Four of these magnets make the field of a middle-priced 24 V motor, so we need 16,000 a year. Each must send about 1 mWb into the armature.

Measured from the motor's axis, the steel yoke has a bore of 50 mm radius, and the magnet is fixed to it. The armature core has a radius of 39 mm and is 55 mm long, centred on the magnet; keep 0.5 to 0.8 mm of air between them. The poles are 90 degrees apart. Bolts 4.5 mm thick pass lengthwise at 44 mm radius, midway between neighbouring poles. Along the axis there is 112 mm free between the end shields. The motor gets warm and runs both ways.

Ferrite is the cheap magnet, and the ring between core and yoke is deep enough for it. Each arc runs from 39.6 to 49.95 mm radius. That leaves a 0.6 mm air gap and 0.05 mm for glue, with 10.35 mm of magnet behind the gap.

The arc spans 70 of the 90 degrees. The 20 degrees left over are 15 mm wide at the bolts' radius, ample for 4.5 mm. At 65 mm long, the magnet overhangs the core by 5 mm at each end. Its inner face is 48.4 x 65 = 3,150 mm2, so 1 mWb needs 0.32 T, which ferrite can give across so small a gap.

It is pressed, fired and ground on both arcs, since fired ferrite is not accurate enough for the gap. One constant section without holes suits pressing. The four long edges are chamfered 1 mm, because sharp ferrite chips.

CAD program (FreeCAD, mm):

```python
"""Magnet."""

import math

import FreeCAD as App
import Part
from FreeCAD import Vector

YOKE_BORE = 100
CORE_D = 78
AIR_GAP = 0.6
MAGNET_L, MAGNET_ARC, GLUE = 65, 70, 0.05


def polar(r, angle):
    return Vector(r * math.cos(math.radians(angle)), r * math.sin(math.radians(angle)), -MAGNET_L / 2)


stock = 0

# One of four ferrite arcs, north and south in turn
r_out = YOKE_BORE / 2 - GLUE + stock
r_in = CORE_D / 2 + AIR_GAP - stock
half = MAGNET_ARC / 2

# Corner chamfers, measured along the sides and along the arcs
c = 1 + stock
a_out = half - math.degrees(c / r_out)
a_in = half - math.degrees(c / r_in)

outer = Part.Arc(polar(r_out, -a_out), polar(r_out, 0), polar(r_out, a_out)).toShape()
inner = Part.Arc(polar(r_in, a_in), polar(r_in, 0), polar(r_in, -a_in)).toShape()
left = Part.makePolygon([
    polar(r_out, a_out),
    polar(r_out - c, half),
    polar(r_in + c, half),
    polar(r_in, a_in),
])
right = Part.makePolygon([
    polar(r_in, -a_in),
    polar(r_in + c, -half),
    polar(r_out - c, -half),
    polar(r_out, -a_out),
])

arc = Part.Face(Part.Wire([outer] + left.Edges + [inner] + right.Edges))
magnet = arc.extrude(Vector(0, 0, MAGNET_L))

result = magnet
Part.show(result)
```
